- Holds one rotor arm of a quadcopter between its two body plates.
- Datum: on the arm tube's axis, midway between the plates; x outward, y left, z up.
- Plates: 2 mm thick, inner faces at z ±17. The upper one has a 23 mm round opening centred on (-9.75, 0). Both have holes for M3 bolts at x -23.5 and 4, y ±15.
- The lower plate also has holes of 4.2 mm at (-9.75, 0), 3.2 mm at (-9.75, 14) and 3.2 mm at (-9.75, -15), free for setting the block before the upper plate is on.
- Tube: 25 mm outside, 1.5 mm wall, rising 5° outward through the datum. It starts at x -26, and its mouth must stay open for leads. A 2.1 mm hole pierces its top near x -9.75.
- Load: 43 N upward at x 165. The tube must neither slip nor twist, yet come out for repair.
- Room: x -30 to 11, y ±20.
- Dry outdoor air; 12,000 a year.

About the block's middle the thrust makes 43 × 175 = 7,500 N mm. Shared by bolt rows 27.5 mm apart, that is about 137 N a bolt, which is little for M3. Grip on the tube matters more.

The seat is bored to 25.1 mm at the 5° angle. A 1.2 mm slit through one wall lets the plate bolts that cross it draw the seat shut, so the clamp needs no screws of its own. A threaded boss above the tube takes a dog-point screw into the tube's hole, which stops twist.

At 12,000 a year the block is moulded in glass-filled nylon. Pockets cored from both faces leave 2 mm walls, 1.6 mm ribs and a 7.6 mm post round each bolt. The seat cuts into these posts and leaves 0.83 mm between itself and the bolt holes at the narrowest. Draft is 0.6°. Slides core the seat and the slit, and a jig finishes the bore. Two pegs 1.8 mm long and a screw pilot underneath hold the block while the upper plate is off.

CAD program (build123d, mm):

```python
"""Root block."""

import math
from build123d import *

LOW = (Align.CENTER, Align.CENTER, Align.MIN)
HIGH = (Align.CENTER, Align.CENTER, Align.MAX)
SIDES = (1, -1)
UP = (0, 0, 1)
DOWN = (0, 0, -1)
PILOT = 2.4
BOSS_D = 6
PLATE_GAP = 34
DIHEDRAL = 5
TUBE_D = 25
BLOCK_X0, BLOCK_X1, BLOCK_W, BLOCK_WALL, BLOCK_DRAFT = -28, 9.5, 38, 2, 0.6
BOLT_X, BOLT_Y, BOLT_HOLE, POST_D = (-23.5, 4), 15, 3.2, 7.6
BLOCK_MID = sum(BOLT_X) / 2
SEAT_D, SLIT = TUBE_D + 0.1, 1.2
WAIST_L, WAIST_DEPTH = 15, 2.5
RIB_T, RIB_PITCH, LOCK_BOSS_D, JAW_T = 1.6, 13, 7, 2
LOCK_BOSS_TOP = 18
BLOCK_BOLTS = [(x, s * BOLT_Y) for x in BOLT_X for s in SIDES]
PEGS = {4: (BLOCK_MID, 0), 3: (BLOCK_MID, 14)}
PEG_L = 1.8
BLOCK_SCREW_AT, BLOCK_PILOT_DEPTH = (BLOCK_MID, -BOLT_Y), 15


def turned(points):
    """The half section of a round piece, from (radius, z) corners."""
    with BuildSketch(Plane.XZ) as section:
        Polygon(*points, align=None)
    return section.sketch


def drafted(sketch, pull, height, angle):
    """The sketch drawn out along pull, its walls leaning in by angle (out, if negative)."""
    solids = []
    for face in sketch.faces():
        prism = Solid.extrude(face, Vector(pull) * height)
        walls = [wall for wall in prism.faces() if abs(wall.normal_at().dot(Vector(pull))) < 0.01]
        solids.append(prism.draft(walls, Plane(face.center(), z_dir=pull), angle))
    return solids


TUBE_PLANE = Plane(Rot(0, -DIHEDRAL, 0))  # the arm's frame, seen from the root block


def block_outline(inset=0):
    with BuildSketch() as outline:
        with Locations(((BLOCK_X0 + BLOCK_X1) / 2, 0)):
            Rectangle(BLOCK_X1 - BLOCK_X0 - 2 * inset, BLOCK_W - 2 * inset)
        with Locations((BLOCK_MID, BLOCK_W / 2 - inset)):
            Trapezoid(WAIST_L + 2 * WAIST_DEPTH, WAIST_DEPTH, 45, rotation=180, align=(Align.CENTER, Align.MIN), mode=Mode.SUBTRACT)
        if not inset:
            fillet(outline.vertices(), 1.5)
    return outline.sketch


def block_slit(reach=BLOCK_W / 2 + 1, past=5):
    """The slit in the left wall, opening outward by its draft."""
    open_by = SLIT / 2 + (reach - BOLT_Y) * math.tan(math.radians(BLOCK_DRAFT))
    root = SLIT / 2 - (BOLT_Y - TUBE_D / 2 + 2) * math.tan(math.radians(BLOCK_DRAFT))
    with BuildPart() as slit:
        with BuildSketch(TUBE_PLANE.location * Plane.YZ.offset(BLOCK_X0 - past).location):
            Polygon((TUBE_D / 2 - 2, -root), (reach, -open_by), (reach, open_by), (TUBE_D / 2 - 2, root), align=None)
        extrude(amount=BLOCK_X1 - BLOCK_X0 + 2 * past)
    return slit.part


drilled = True

with BuildPart() as keep:  # the sleeve round the tube, its webs and the jaws beside the slit
    with Locations(TUBE_PLANE):
        Cylinder(SEAT_D / 2 + BLOCK_WALL, 3 * BLOCK_W, rotation=(0, 90, 0))
        Box(3 * BLOCK_W, 2 * BLOCK_W, BLOCK_WALL)
        Box(3 * BLOCK_W, BLOCK_W, SLIT + 2 * JAW_T, align=(Align.CENTER, Align.MIN, Align.CENTER))
with BuildSketch() as cells:
    add(block_outline(BLOCK_WALL))
    with Locations(*BLOCK_BOLTS):
        Rectangle(POST_D, POST_D, mode=Mode.SUBTRACT)
    with Locations((BLOCK_MID, 0)):
        Rectangle(2 * BLOCK_W, RIB_T, mode=Mode.SUBTRACT)
        Circle(LOCK_BOSS_D / 2, mode=Mode.SUBTRACT)
        with GridLocations(RIB_PITCH, 0, 2, 1):
            Rectangle(RIB_T, 2 * BLOCK_W, mode=Mode.SUBTRACT)
with BuildPart() as pockets:
    for s in SIDES:
        add(drafted(Pos(0, 0, s * PLATE_GAP / 2) * cells.sketch, (0, 0, -s), PLATE_GAP / 2 + 2, BLOCK_DRAFT))
    add(keep.part, mode=Mode.SUBTRACT)
with BuildPart() as block:
    for pull in (UP, DOWN):
        add(drafted(block_outline(), pull, PLATE_GAP / 2, BLOCK_DRAFT))
    add(pockets.part, mode=Mode.SUBTRACT)
    add(block_slit(), mode=Mode.SUBTRACT)
    foot = -PLATE_GAP / 2
    with Locations((*BLOCK_SCREW_AT, foot)):
        Cone(BOSS_D / 2 - 0.15, BOSS_D / 2, -foot - 1, align=LOW)
        Cone(PILOT / 2 + 0.05, PILOT / 2 - 0.1, BLOCK_PILOT_DEPTH, align=LOW, mode=Mode.SUBTRACT)
    with Locations((*PEGS[3], foot)):
        Cone(2, 2.15, -foot - JAW_T - 1, align=LOW)
    for d, at in PEGS.items():
        with Locations((*at, foot)):
            add(revolve(turned([(0, 0), (d / 2, 0), (d / 2, 0.5 - PEG_L), (d / 2 - 0.5, -PEG_L), (0, -PEG_L)]), Axis.Z, mode=Mode.PRIVATE))
    with Locations((BLOCK_MID, 0, LOCK_BOSS_TOP)):
        Cone(LOCK_BOSS_D / 2 - 0.1, LOCK_BOSS_D / 2 - 0.2, LOCK_BOSS_TOP - PLATE_GAP / 2, align=HIGH)
    with Locations(*BLOCK_BOLTS):
        for turn in (0, 180):
            Cone(BOLT_HOLE / 2, BOLT_HOLE / 2 + 0.17, PLATE_GAP / 2, rotation=(turn, 0, 0), align=LOW, mode=Mode.SUBTRACT)
    if drilled:
        with Locations(TUBE_PLANE):
            Cylinder(SEAT_D / 2, 3 * BLOCK_W, rotation=(0, 90, 0), mode=Mode.SUBTRACT)
        with Locations((BLOCK_MID, 0)):
            Cylinder(1.5, PLATE_GAP, align=LOW, mode=Mode.SUBTRACT)

result = block.part
```
